Each of an unmanned aircraft's two hulls hangs from the wing by three bolts. This piece closes the hull's open top and passes the hull's loads to those bolts.

Datum: the wing's leading edge, the chord plane and the hull's middle; x forward.

- The hull is oval, with a 0.8 mm shell. Half width, bottom and top: 32, -113, -32 at x -200; 45, -113, 1 at x -140; 58.5, -112.5, 5 at x -35; 60, -113, 7 at x 25.
- Wing: chord 250 mm, 12% thick, 3% camber.
- M5 x 16 bolts come from above at x -28, y ±22 and x -148, y 0, with their heads at z 8. Round each, a 12.7 mm bore leads from below to a solid seat inside the wing at z 1.
- A 12 mm connector stands at x -112, its face at z -3.
- Hull frames reach up to z -18, at x -160 to -157, -105.5 to -102.5 and -18 to -14. Under the front bolts, leads reach up to z -24 and the battery to z -32.
- Landing: 220 N upward and 110 N sideways, at x 192, z -167.
- 160 a year.

The upward load, 220 mm ahead of the front bolts, levers the hull's tail away from the wing: 220 x 220 / 120 = 403 N on the rear bolt. The thin shell can't take that at a point, so the saddle spreads it.

A cross beam runs under each row of bolts, 16 mm wide in front and 12 mm behind, with legs down the hull's sides that are glued to the shell. At the rear bolt 13 mm of depth remains under the insert's hole. Over a 67 mm span that gives about 20 MPa, which sintered nylon takes.

The front beam carries more. Its two bolts push back with 220 + 403 = 623 N, 27 mm in from the ends of a 98 mm span: 312 x 27 = 8,400 N mm, or 25 MPa in a beam 12 mm wide. The sideways load adds 110 x 168 / 98 = 189 N at each end, up on one side and down on the other: 189 x 27 = 5,100 N mm, or 15 MPa. Together that's 40 MPa, too near the 48 MPa or so at which sintered nylon breaks. So the front beam is 16 mm wide, which brings it down to 30 MPa and leaves 2 mm to the hull frame ahead of it.

Posts of 12 mm rise into the wing to z 1 and hold M5 inserts, so the bolts clamp against the wing's solid seats and don't squeeze its skin.

Between the beams a 2 mm deck follows the wing 0.4 mm below it, and a skirt reaches down to z -18 for the glue. One more post holds the connector.

CAD program (FreeCAD, mm):

```python
"""Saddle."""

import math

import FreeCAD as App
import Part
from FreeCAD import Vector

ROOT_CHORD = 250
WING_THICK, WING_CAMBER, EDGE = 0.12, 0.03, 1.6  # of the chord; trailing edge in mm
GLUE = 0.1
SKIN_GAP = 0.3
PRINT_PLAY = 0.35
PLUG_D = 12
HULL, SHELL = 0.8, 1.2
NOSE_SEAM = 25
MID_ROWS = ((-290, 27, -113, -59), (-232, 29, -113, -51), (-200, 32, -113, -32), (-170, 38, -113, -5), (-140, 45, -113, 1),
            (-90, 54, -112, 3), (-35, 58.5, -112.5, 5), (NOSE_SEAM, 60, -113, 7))
SPIGOT_Z = -53
WING_BOLT_X = (-28, -148)
WING_BOLT_Y = 22
SADDLE_Z = 1
SADDLE_X, SADDLE_PLUG_X, SADDLE_PLUG_Z, SADDLE_BEAM_W, SADDLE_BEAM_Z = (-178, 8), -112, -3, (16, 12), -23  # beam widths: front, rear
SADDLE_SKIRT_Z = -18
PLUG_BORE = PLUG_D + PRINT_PLAY
WING_BOLT_SPOTS = [*((WING_BOLT_X[0], y) for y in (WING_BOLT_Y, -WING_BOLT_Y)), (WING_BOLT_X[1], 0)]


def block(xs, ys, zs):
    """A box between two values on each axis."""
    (x0, x1), (y0, y1), (z0, z1) = sorted(xs), sorted(ys), sorted(zs)
    return Part.makeBox(x1 - x0, y1 - y0, z1 - z0, Vector(x0, y0, z0))


def rod(d, start, end):
    """A cylinder from one point to another."""
    run = Vector(*end) - Vector(*start)
    return Part.makeCylinder(d / 2, run.Length, Vector(*start), run)


def post(d, x, y, z0, z1):
    return rod(d, (x, y, z0), (x, y, z1))


def around(half, middle=0):
    return (middle - half, middle + half)


def spline(points, periodic=False):
    """A smooth edge through evenly numbered points."""
    curve = Part.BSplineCurve()
    count = len(points) + (1 if periodic else 0)
    curve.interpolate(Points=points, PeriodicFlag=periodic, Parameters=[float(k) for k in range(count)])
    return curve.toShape()


def girth(rows, x, wall=0):
    """Half width, bottom and top of a smooth body at x, or of the room inside its wall."""
    rates = [[(q - p) / (b[0] - a[0]) for p, q in zip(a[1:], b[1:])] for a, b in zip(rows, rows[1:])]
    slopes = [rates[0], *([2 * p * q / (p + q) if p * q > 0 else 0 for p, q in zip(a, b)] for a, b in zip(rates, rates[1:])), rates[-1]]
    k = min(max(sum(row[0] <= x for row in rows) - 1, 0), len(rows) - 2)
    h = rows[k + 1][0] - rows[k][0]
    t, sizes = (x - rows[k][0]) / h, []
    for a, b, p, q, way in zip(rows[k][1:], rows[k + 1][1:], slopes[k], slopes[k + 1], (-1, 1, -1)):
        size = (1 + 2 * t) * (1 - t) ** 2 * a + t * (1 - t) ** 2 * h * p + t * t * (3 - 2 * t) * b + t * t * (t - 1) * h * q
        slope = 6 * t * (t - 1) * (a - b) / h + (1 - t) * (1 - 3 * t) * p + t * (3 * t - 2) * q
        sizes.append(size + way * wall * math.hypot(1, slope))
    return sizes


def body(rows, wall=0, past=1):
    """A smooth body along x through elliptic rows, which runs so many sections past its ends; with wall, the room inside it."""
    start, length = rows[0][0], rows[-1][0] - rows[0][0]
    count, wires = round(length / 12), []
    for x in (start + length * i / count for i in range(-past, count + 1 + past)):
        half, low, high = girth(rows, x, wall)
        turns = [k * math.pi / 12 for k in range(-6, 18)]
        points = [Vector(x, half * math.sin(a), (low + high) / 2 - (high - low) / 2 * math.cos(a)) for a in turns]
        wires.append(Part.Wire([spline(points, periodic=True)]))
    return Part.makeLoft(wires, True, False, False, 8)


class Foil:
    """A straight-tapered panel of four-digit aerofoils: chord toward -x, span along y. side is 1 above and -1 below; inset is measured inward."""

    def __init__(self, chord, thick, camber=0, taper=0, sweep=0, edge=EDGE):
        self.root, self.thick, self.camber, self.taper, self.sweep, self.edge = chord, thick, camber, taper, sweep, edge

    def chord(self, y):
        return self.root - self.taper * y

    def nose(self, y):
        return -self.sweep * y

    def point(self, u, y, side, inset=0):
        def bare(u):
            half = 5 * self.thick * (0.2969 * u ** 0.5 - 0.126 * u - 0.3516 * u ** 2 + 0.2843 * u ** 3 - 0.1036 * u ** 4)  # NACA law
            mean = self.camber * (1 - ((u - 0.4) / (0.4 if u < 0.4 else 0.6)) ** 2)
            return self.nose(y) - self.chord(y) * u, self.chord(y) * (mean + side * half) + side * u * self.edge / 2

        (x, z), (x1, z1) = bare(u), bare(u + 1e-9)
        run = math.hypot(x1 - x, z1 - z)
        return Vector(x - side * inset * (z1 - z) / run, y, z + side * inset * (x1 - x) / run)

    def z(self, x, y, side, inset=0):
        low, high = 0.001, 1
        for _ in range(22):
            u = (low + high) / 2
            low, high = (u, high) if self.point(u, y, side, inset).x > x else (low, u)
        return self.point(u, y, side, inset).z

    def points(self, y, side, inset=0):
        return [self.point(1 - math.cos(k * math.pi / 40), y, side, inset) for k in range(21)]

    def section(self, y, inset=0):
        curve = self.points(y, -1, inset)[:0:-1] + self.points(y, 1, inset)
        return Part.Wire([spline(curve), Part.LineSegment(curve[-1], curve[0]).toShape()])

    def solid(self, y0, y1, inset=0):
        return Part.makeLoft([self.section(y, inset) for y in (y0, y1)], True, True)


CENTRE = Foil(ROOT_CHORD, WING_THICK, WING_CAMBER)


def lining(rows, xs, zs=(-130, 30), ys=(-70, 70), inset=0):
    """A slice of the room inside a hull, one bond line from it."""
    return body(rows, HULL + GLUE + inset).common(block(xs, ys, zs))


def make_saddle():
    """Closes the hull under the wing."""
    (rear, front), gap = SADDLE_X, SKIN_GAP + 0.1
    room = lining(MID_ROWS, (rear - 1, front + 1), (SADDLE_SKIRT_Z - 1, 30), inset=SHELL + 0.2)
    room = room.cut([CENTRE.solid(-70, 70, -gap - 2), block((-20, 2), (-70, 70), (-2, 30))])

    piece = lining(MID_ROWS, (rear, front), (SADDLE_SKIRT_Z, 30))
    piece = piece.cut([CENTRE.solid(-70, 70, -gap), block((-ROOT_CHORD, gap), (-70, 70), (0, 30)), room])
    for x, width in zip(WING_BOLT_X, SADDLE_BEAM_W):  # cross beams, with legs down the hull's sides
        piece = piece.fuse(lining(MID_ROWS, around(width / 2, x), (SADDLE_BEAM_Z, CENTRE.z(x, 0, -1, -1.2)), inset=0.05))
        legs = lining(MID_ROWS, around(2, x), (SPIGOT_Z + 5, SADDLE_BEAM_Z + 1), inset=0.08)
        legs = legs.cut(rod(2 * girth(MID_ROWS, x)[0] - 12, (x - 3, 0, SPIGOT_Z - 6), (x + 3, 0, SPIGOT_Z - 6)))
        piece = piece.fuse(legs)
    for x, y in WING_BOLT_SPOTS:
        piece = piece.fuse(post(12, x, y, SADDLE_SKIRT_Z + 6, SADDLE_Z))
        piece = piece.cut(post(6, x, y, SADDLE_Z - 11, SADDLE_Z))
    piece = piece.fuse(post(PLUG_D + 4, SADDLE_PLUG_X, 0, SADDLE_PLUG_Z - 10, CENTRE.z(SADDLE_PLUG_X, 0, -1, -1.1)))
    piece = piece.cut(post(PLUG_BORE, SADDLE_PLUG_X, 0, -20, 0))
    return piece.removeSplitter()


result = make_saddle()
Part.show(result)
```
